To empty its cup, a picking head rolls over about the forearm's axis on this part, driven at up to 0.85 N m by a pinion of 16 teeth, module 0.5, whose axis lies 12 mm to the side. Positions count from the seam between wrist and head, positive toward the head: the pinion's teeth are at −59.5 to −54.5, two 12 × 21 × 5 mm ball bearings start at −39 and −8, and the head has a 12.2 mm bore up to 17.5, with two M2.5 screws opposite each other at 13. A 4 mm air hose and two 1.6 mm leads pass through the middle, the head bends the joint by 1 N m, juice and wash water are near, and 96 a year are needed for a 2:1 reduction.

Hose and leads need a 7 mm bore, and the bearings take a 12 mm shaft, which leaves a 2.5 mm wall. Even at the cross-tapped holes, where the modulus falls to about 100 mm³, bending by 1 N m gives 10 MPa, so the wall is enough.

The 32-tooth wheel is hobbed on the shaft itself. With the bore so large there is little room for a key or set screw under a separate gear. At 0.85 N m the teeth carry 850 / 8 = 106 N; over 5 mm of width that is about 115 MPa at their roots, which stainless 303 bears. It also resists juice and washing.

Between wheel and bearings the shaft is 14.4 mm thick. That is below the tooth roots at 14.75 mm, so the hob runs out freely. It also forms a shoulder that touches only the bearing's inner ring.

The bearing seats are 12.01 mm, a light press. Two cross-tapped M2.5 holes at the front fix the head.

The part in FreeCAD (millimetres):

```python
"""Roll shaft."""

import math
import FreeCAD as App
import Part
from FreeCAD import Vector

SHEET = 3.04
LIGHT_PRESS = 0.01
WRIST_MODULE = 0.5
WRIST_TEETH = 32
GEAR_X = -59.5
GEAR_W = 5
BACKLASH = 0.04
WRIST_BEARINGS = (-39, -SHEET - 5)
ROLL_D = 12
ROLL_BORE = 7
ROLL_NOSE = 17.5
HEAD_SCREW_X = 13


def turned(points):
    """A turned piece from the radius and z of its half section."""
    section = [Vector(r, 0, z) for r, z in points]
    face = Part.Face(Part.makePolygon(section + section[:1]))
    return face.revolve(Vector(0, 0, 0), Vector(0, 0, 1), 360)


def involute_teeth(teeth, z):
    """A spur wheel of the wrist's module, with a tooth on its x axis."""
    pitch_r = WRIST_MODULE * teeth / 2
    base_r = pitch_r * math.cos(math.radians(20))

    def involute(radius):
        angle = math.acos(min(1, base_r / radius))
        return math.tan(angle) - angle

    def flank(r, side):
        turn = side * ((math.pi * WRIST_MODULE / 2 - BACKLASH) / (2 * pitch_r) + involute(pitch_r) - involute(r))
        return r, turn

    radii = (pitch_r - 1.25 * WRIST_MODULE, pitch_r - 0.5 * WRIST_MODULE, pitch_r + 0.2 * WRIST_MODULE, pitch_r + WRIST_MODULE)
    tooth = [flank(r, -1) for r in radii] + [flank(r, 1) for r in radii[::-1]]
    points = []
    for k in range(teeth):
        for r, turn in tooth:
            a = turn + 2 * math.pi * k / teeth
            points.append(Vector(r * math.cos(a), r * math.sin(a), z))
    wheel = Part.Face(Part.makePolygon(points + points[:1]))
    return wheel.extrude(Vector(0, 0, GEAR_W))


def make_roll_shaft():
    """It lies along its own z."""
    lead_in = 0.3
    collar_r = 14.4 / 2
    roll_r = (ROLL_D + LIGHT_PRESS) / 2
    gear_end = GEAR_X + GEAR_W
    shoulder = WRIST_BEARINGS[0]

    shaft = turned([
        (0, gear_end),
        (collar_r, gear_end),
        (collar_r, shoulder - lead_in),
        (collar_r - lead_in, shoulder),
        (roll_r, shoulder),
        (roll_r, ROLL_NOSE - lead_in),
        (roll_r - lead_in, ROLL_NOSE),
        (0, ROLL_NOSE),
    ])
    shaft = shaft.fuse(involute_teeth(WRIST_TEETH, GEAR_X)).removeSplitter()

    bore = Part.makeCylinder(ROLL_BORE / 2, ROLL_NOSE - GEAR_X + 2, Vector(0, 0, GEAR_X - 1))
    # one drilling through both walls for the head screws
    screws = Part.makeCylinder(2.5 / 2, 2 * roll_r + 2, Vector(0, -roll_r - 1, HEAD_SCREW_X), Vector(0, 1, 0))
    return shaft.cut(bore).cut(screws)


result = make_roll_shaft()
Part.show(result)
```
